Each end of a robot's drive tube needs a socket that slides over a splined shaft nobody can see during assembly, so 3,000 a year. The shaft has 33 involute teeth of module 0.8 at 20°, 28 mm over the tips; from its shoulder the teeth run from 10 to 32 mm, followed by a plain 24.2 mm nose. The tube's mouth comes to 0.5 mm from that shoulder and has a 33 mm bore, 31 mm deep, in a wall of 2.55 mm. The joint passes 18 N·m and must not slip in the tube.

The shaft's teeth are 28 mm over the tips and the tube's bore is 33 mm, so the socket has to be a piece of its own: C45, turned from bar and broached right through.

It is 31 mm long, the full depth of the bore, and covers 21.5 mm of the shaft's teeth. The tooth load is 18 N·m / 13.2 mm = 1,360 N over 33 teeth, so wear matters more than strength.

The outside is 33.05 mm. That 0.05 mm of press gives about 23 MPa between bush and tube, and with a friction of 0.12 it holds some 145 N·m, about eight times the load, with no key or weld.

The mouth opens from 25.4 to 28.6 mm over the first 2 mm. The shaft's nose enters first and centres the tube, and the cone then leads the teeth in.

The part in FreeCAD (millimetres):

```python
"""Spline bush."""

import math
import FreeCAD as App
import Part
from FreeCAD import Vector

Z = Vector(0, 0, 1)
LEAD = 0.5  # lead-in chamfer


def sin(degrees):
    return math.sin(math.radians(degrees))


def cos(degrees):
    return math.cos(math.radians(degrees))


def polar(radius, angle):
    return Vector(radius * cos(angle), radius * sin(angle), 0)


PRESSURE_ANGLE = 20


def half_tooth(module, teeth, radius):
    """Half the angle that an involute tooth takes up at this radius."""
    pitch = module * teeth / 2
    involute = lambda angle: math.tan(angle) - angle
    pressure = math.acos(min(pitch * cos(PRESSURE_ANGLE) / radius, 1))
    return math.degrees(math.pi / (2 * teeth) + involute(math.radians(PRESSURE_ANGLE)) - involute(pressure))


def tooth_gap(module, teeth, top, middle):
    """The outline of the gap whose middle lies at this angle."""
    foot = module * teeth / 2 * cos(PRESSURE_ANGLE)
    radii = [foot, (foot + top) / 2, top]
    a, b = [[polar(r, middle + side * (180 / teeth - half_tooth(module, teeth, r))) for r in radii] for side in (-1, 1)]
    edges = [
        Part.LineSegment(b[0], a[0]).toShape(),
        Part.Arc(a[0], a[1], a[2]).toShape(),
        Part.LineSegment(a[2], b[2]).toShape(),
        Part.Arc(b[2], b[1], b[0]).toShape(),
    ]
    return Part.Face(Part.Wire(edges))


J5_SPLINE = (0.8, 33)  # module, teeth


def spline_bore(spline):
    module, teeth = spline
    return round(module * (teeth - 1.2), 1)


def spline_socket(spline):
    """The broach's section."""
    module, teeth = spline
    disc = Part.Face(Part.Wire(Part.Circle(Vector(0, 0, 0), Z, module * (teeth / 2 + 1.15)).toShape()))
    gaps = [tooth_gap(module, teeth, module * (teeth / 2 + 1.4), (2 * k + 1) * 180 / teeth) for k in range(teeth)]
    return disc.cut(gaps).Faces[0]


TIGHT = 0.05
BUSH_D = 33
BUSH_LENGTH = 31

outside = (BUSH_D + TIGHT) / 2
inside = spline_bore(J5_SPLINE) / 2
half_section = Part.makePolygon([
    Vector(28.6 / 2, 0, 0),
    Vector(outside - LEAD, 0, 0),
    Vector(outside, 0, LEAD),
    Vector(outside, 0, BUSH_LENGTH - LEAD),
    Vector(outside - LEAD, 0, BUSH_LENGTH),
    Vector(inside + LEAD, 0, BUSH_LENGTH),
    Vector(inside, 0, BUSH_LENGTH - LEAD),
    Vector(inside, 0, 2),
    Vector(28.6 / 2, 0, 0),
])
bush = Part.Face(half_section).revolve(Vector(0, 0, 0), Z, 360)

socket = spline_socket(J5_SPLINE)
bush = bush.cut(socket.extrude(Z * BUSH_LENGTH)).removeSplitter()

result = bush
Part.show(result)
```
